- This part joins a NEMA 23 motor to the input end of a gearbox and surrounds the shaft clamp.
- Datum: gearbox-side face, z = 0; the motor seats at z = 25.
- Motor: 38.1 mm spigot, four M4 screws on a 47.14 mm square.
- Gearbox: 58 mm round housing with a centring boss 38.1 mm across and 5.5 high. Four M4 screws on a 51.5 mm circle, 22.5° from the sides' centre lines, run through this part and 11 mm of housing into threads 10 mm deep. Their heads must lie below the motor face.
- Clamp: two M4 cap screws at z = 15, lying crosswise, 8 mm either side of the axis and facing opposite ways. A hexagon key must reach both with the motor fitted. They sweep a 14 mm radius.
- Nothing may project beyond a 60 mm square.
- Peak torque 3.2 Nm; workshop dust. Two dust plugs, packed loose with the gearbox, close the key's openings once the motor is clamped.
- Volume: 3,000 a year.

Motor and gearbox must share an axis, and both bring a 38.1 mm spigot. One bore of 38.14 mm, straight through, centres both and leaves the clamp ample room. The part is sawn from square 6061-T6 bar, turned, milled to its 5 mm corner radii, drilled, tapped and anodised.

The motor face needs the full square for its corner threads, while the housing is 58 mm round. A cone 6.35 mm long joins the two shapes.

The gearbox screws sit in counterbores 13 mm deep. That leaves 12 mm under the heads, so a stock M4 × 30 passes the 11 mm housing and enters the thread by 7 mm. Beside the counterbores 2.7 mm remains toward the bore and 2.2 mm toward the outside.

Two 10 mm side holes, 10 mm below the motor face, admit the key. They lie 6.5 mm off the axis on opposite sides, so each uncovers a whole 7 mm screw head at 8 mm. Once the clamp is tight, a plug closes each hole against dust; it sits flush with the side and is at most 10 mm long, which keeps it clear of the clamp.

CAD program (CadQuery, mm):

```python
"""Motor adapter."""

import math
import cadquery as cq

FRAME, CORNER_R, CORNER_D = 60, 5, 80
BARREL_D = 58  # the gearbox's round housing
RECESS_D = 45  # inside of the gearbox wall that the long screws enter
EDGE, LEAD = 0.3, 0.5  # broken edges, lead-in chamfers
NEMA_SQUARE, NEMA_PILOT = 47.14, 38.1  # NEMA 23: the motor's seat
SLIP = 0.04  # a spigot's play in its bore
PILOT_BORE = NEMA_PILOT + SLIP  # takes the motor's spigot and the gearbox's boss
SCREW_D, SCREW_CORE, SCREW_HOLE, SCREW_BORE, SCREW_SINK = 4, 3.3, 4.5, 8, 4.6
SCREW_R, SCREW_ANGLE = (RECESS_D + BARREL_D) / 4, 22.5  # in the middle of that wall, between RECESS_D and BARREL_D
THREAD_DEPTH, CORE_DEPTH = 10, 13
ADAPTER_SCREWS = 4
ADAPTER_L, CONE_ANGLE = 25, 30
CONE_L = (CORNER_D - BARREL_D) / 2 * math.tan(math.radians(CONE_ANGLE))
ACCESS_D, ACCESS_OFFSET, ACCESS_DEPTH = 10, 6.5, 10
ADAPTER_BORE_DEPTH = 13


def tan(degrees):
    return math.tan(math.radians(degrees))


def turned(*corners):
    """A turned piece, from the corners (diameter, z) of its half section."""
    return (
        cq.Workplane("XZ")
        .polyline([(d / 2, z) for d, z in corners])
        .close()
        .revolve(360, (0, 0, 0), (0, 1, 0))
    )


def tapped():
    """A blind, countersunk M4 hole, from z = 0 downward."""
    return turned(
        (0, 0),
        (SCREW_SINK, 0),
        (SCREW_D, -(SCREW_SINK - SCREW_D) / 2),
        (SCREW_D, -THREAD_DEPTH),
        (SCREW_CORE, -THREAD_DEPTH),
        (SCREW_CORE, -CORE_DEPTH),
        (0, -CORE_DEPTH - SCREW_CORE / 2 * tan(20)),
    )


frame = (
    cq.Workplane("XY")
    .box(FRAME, FRAME, ADAPTER_L, centered=(True, True, False))
    .edges("|Z")
    .fillet(CORNER_R)
)

adapter = turned(
    (PILOT_BORE + 2 * LEAD, 0),
    (BARREL_D, 0),
    (CORNER_D, CONE_L),
    (CORNER_D, ADAPTER_L),
    (PILOT_BORE + 2 * EDGE, ADAPTER_L),
    (PILOT_BORE, ADAPTER_L - EDGE),
    (PILOT_BORE, LEAD),
).intersect(frame)

adapter = (
    adapter.copyWorkplane(cq.Workplane("XY", origin=(0, 0, ADAPTER_L)))
    .polarArray(SCREW_R, SCREW_ANGLE, 360, ADAPTER_SCREWS)
    .cboreHole(SCREW_HOLE, SCREW_BORE, ADAPTER_BORE_DEPTH)
)

screw_hole = tapped().val()
for x in (-NEMA_SQUARE / 2, NEMA_SQUARE / 2):
    for y in (-NEMA_SQUARE / 2, NEMA_SQUARE / 2):
        adapter = adapter.cut(cq.Workplane(obj=screw_hole.translate(cq.Vector(x, y, ADAPTER_L))))

# for the clamp screws' key
access = (
    cq.Workplane("XZ")
    .center(ACCESS_OFFSET, ADAPTER_L - ACCESS_DEPTH)
    .circle(ACCESS_D / 2)
    .extrude(-FRAME / 2)
)
adapter = adapter.cut(access).cut(access.rotate((0, 0, 0), (0, 0, 1), 180))

result = adapter
```
